Design the grip for a fishing reel's crank. Two fingers and a thumb hold it while winding. Datum: the outer end of the metal sleeve it is fixed to, on the spindle's axis.

- Sleeve: 7.4 mm across over its last 8.1 mm. Grip and sleeve turn together on the spindle.
- The spindle's end stands 2.1 mm beyond the datum, with a clip 7 mm across just outside the sleeve. Neither may touch the grip.
- Force from the hand: up to 50 N in any direction.
- It should feel warm to cold, wet hands and have a natural look.
- Rain and spray.
- One per reel, 100,000 reels a year.

Warmth and a natural look point to wood. Mahogany turns cleanly, and varnish keeps the rain out. Since it is turned, the grip is a plain body of revolution: a barrel 31 mm long and 14.8 mm across at the middle, tapering to rounded ends. It sits crosswise on the spindle, so the fingers can pull on either half.

A 7.5 mm socket enters at the middle of the barrel, 9.7 mm deep. It takes about 7 mm of the sleeve, with 0.05 mm all round for glue. Under a 50 N pull along the spindle the bond sees 50 / (π × 7.5 × 7.1) = 0.3 MPa. If the fingers pull near one end of the barrel, 12 mm off the axis, tipping adds up to 50 × 12 / (π × 3.75² × 7.1) = 1.9 MPa, which makes 2.2 MPa. The grain runs along the barrel, so this peak falls on the socket's end-grain walls, where mahogany bears about 8 MPa in shear. Toward the sides the pull rolls the fibres over each other, and they bear only about 2 MPa that way. That share is greatest 48° round from the barrel's axis: sin 48° × (0.3 + 1.9 × cos 48°) = 1.2 MPa. Epoxy on roughened metal bears more than the wood, so the joint holds if the sleeve's glued end is roughened first. The socket also clears the 7 mm clip and leaves 0.5 mm beyond the spindle's end.

Behind the socket's floor 5.1 mm of wood remains, so the drill doesn't break through and the outer face stays whole.

CAD program (CadQuery, mm):

```python
"""Crank knob.

Origin: the middle of the barrel, 0.3 mm beyond the sleeve's outer end.
+X points outward along the spindle, Z runs along the barrel.
"""

from math import sin, tan
import cadquery as cq

GRIP_HOLE = 7.5
GRIP_FLOOR = 2.3
GRIP = [(1.5, 15.5), (6.1, 13.8, 5), (7.4, 3.4, 50), (7.4, 0)]


def rounding(before, corner, after):
    """Start, middle and end of the arc that rounds a corner (u, v, radius)."""
    u, v, radius = corner
    tip = cq.Vector(u, v)
    back = (cq.Vector(*before[:2]) - tip).normalized()
    ahead = (cq.Vector(*after[:2]) - tip).normalized()
    half = back.getAngle(ahead) / 2
    reach = radius / tan(half)
    middle = tip + (back + ahead).normalized() * (radius / sin(half) - radius)
    return [(p.x, p.y) for p in (tip + back * reach, middle, tip + ahead * reach)]


shoulder = rounding(*GRIP[:3])
side = rounding(*GRIP[1:])

knob = (
    cq.Workplane("XZ")
    .moveTo(0, 0)
    .lineTo(0, GRIP[0][1])
    .lineTo(*GRIP[0])
    .lineTo(*shoulder[0])
    .threePointArc(*shoulder[1:])
    .lineTo(*side[0])
    .threePointArc(*side[1:])
    .lineTo(*GRIP[-1])
    .close()
    .revolve(360, (0, 0, 0), (0, 1, 0))
    .mirror("XY", union=True)
)

bore = cq.Workplane("YZ", origin=(GRIP_FLOOR, 0, 0)).circle(GRIP_HOLE / 2).extrude(-13)

result = knob.cut(bore)
```
